This is the rotating top of an outrunner motor that drives a drone's propeller. It joins propeller, shaft and magnet ring.

Heights are counted down from the propeller's seat. The propeller's 34 mm hub sits there, held by four M3 screws on a 23 mm circle that reach 6 mm down. The shaft is 13.03 mm thick for its press fit, with a 17 × 2 mm flange flush with the seat. The inner ring of a bearing, 15.8 mm outside, lies at 10.5 mm; the fixed hub round it, 38 mm wide, is level with it and must not be touched. Fixed windings rise to 8 mm, between radii 22.5 and 33 mm. A steel ring, 80 by 76 mm, starts at 7 mm, and its magnets at 10.5 mm.

Loads are 110 N of lift and 3.3 N m at 5,200 rpm. The windings need air, and spray is about. 800 a year.

Everything here is concentric, so the bell is turned, in 6061 to keep the spinning mass low. The crown is 5 mm thick from the boss out to a 62 mm circle, then slopes down to the rim. Its underside stays 3 mm above the windings.

The central boss is 31 mm wide and gives the propeller screws 9.5 mm of metal. Its underside stays 1 mm above the fixed hub; only a 15.8 mm ring reaches down to the bearing. The shaft's flange sits in a recess on top, so lift presses the bell up against it and does not rely on the press fit.

At the rim a skirt, 75.95 mm across and 3.5 mm long, centres the steel ring for bonding. Torque shears that bond by only 3,300 / 38 / 836 = 0.1 MPa. The skirt ends where the magnets begin.

Six curved slots, 9 mm wide, are milled through the crown for cooling air.

CAD program (build123d, mm):

```python
"""Motor bell. z points up, and the propeller's seat is at z = 80."""

import math
from functools import cache
from build123d import *

LEAD_IN, EDGE_BREAK = 0.5, 0.3
MOTOR_D, MOTOR_TOP = 80, 80
HUB_TOP = 69.5
BEARING_RING = 15.8
STATOR_D = 70
AIR_GAP = 0.5
MAGNET_T = 2.5
YOKE_BORE = STATOR_D + 2 * (AIR_GAP + MAGNET_T)
YOKE_Z = (48.5, 73)
BOND = 0.05  # play of a bonded seat
BELL_SKIRT_Z, BELL_SKIRT_BORE, BELL_CEILING, BELL_FLAT_D = 69.5, 72, 75, 62
BELL_HUB_D, BELL_HUB_Z, BELL_BORE = 31, HUB_TOP + 1, 13
VENTS = 6
VENT_W = 9
BELL_VENT_R = 23
VENT_ARC = 24
SHAFT_FLANGE_D = 17
SHAFT_FLANGE_T = 2
PROP_PCD = 23


def ring(radius, count, start=0):
    return [(radius * math.cos(a), radius * math.sin(a)) for a in (math.radians(start + 360 * k / count) for k in range(count))]


def half_section(*points):
    """A sketch through (radius, z) points, to be revolved about z."""
    with BuildSketch(Plane.XZ) as section:
        Polygon(*points, align=None)
    return section.sketch


def vents(radius):
    with BuildSketch() as slots:
        for k in range(VENTS):
            with BuildLine(mode=Mode.PRIVATE) as line:
                CenterArc((0, 0), radius, 360 * k / VENTS - VENT_ARC / 2, VENT_ARC)
            SlotArc(line.edge(), VENT_W)
    return slots.sketch


BELL_CROWN = [(BELL_FLAT_D / 2, MOTOR_TOP), (MOTOR_D / 2, BELL_CEILING), (MOTOR_D / 2, YOKE_Z[1])]
BELL_SKIRT = [((YOKE_BORE - BOND) / 2 - LEAD_IN, BELL_SKIRT_Z), ((YOKE_BORE - BOND) / 2, BELL_SKIRT_Z + LEAD_IN), ((YOKE_BORE - BOND) / 2, YOKE_Z[1])]
BELL_INSIDE = [(BELL_BORE / 2, HUB_TOP), (BEARING_RING / 2, HUB_TOP), (BEARING_RING / 2, BELL_HUB_Z), (BELL_HUB_D / 2, BELL_HUB_Z), (BELL_HUB_D / 2, BELL_CEILING),
               (BELL_SKIRT_BORE / 2, BELL_CEILING), (BELL_SKIRT_BORE / 2, BELL_SKIRT_Z)]
BELL_SEAT = [(SHAFT_FLANGE_D / 2 + 0.5, MOTOR_TOP), (SHAFT_FLANGE_D / 2 + 0.5, MOTOR_TOP - SHAFT_FLANGE_T), (BELL_BORE / 2 + EDGE_BREAK, MOTOR_TOP - SHAFT_FLANGE_T), (BELL_BORE / 2, MOTOR_TOP - SHAFT_FLANGE_T - EDGE_BREAK)]
PROP_SCREWS = ring(PROP_PCD / 2, 4, 45)


@cache
def make_motor_bell():
    with BuildPart() as bell:
        revolve(half_section(*BELL_INSIDE, *BELL_SKIRT, *BELL_CROWN[::-1], *BELL_SEAT), Axis.Z)
        extrude(vents(BELL_VENT_R), MOTOR_TOP, mode=Mode.SUBTRACT)
        with Locations(*PROP_SCREWS):
            Hole(3 / 2)  # tapped M3
    return bell.part


result = make_motor_bell()
```
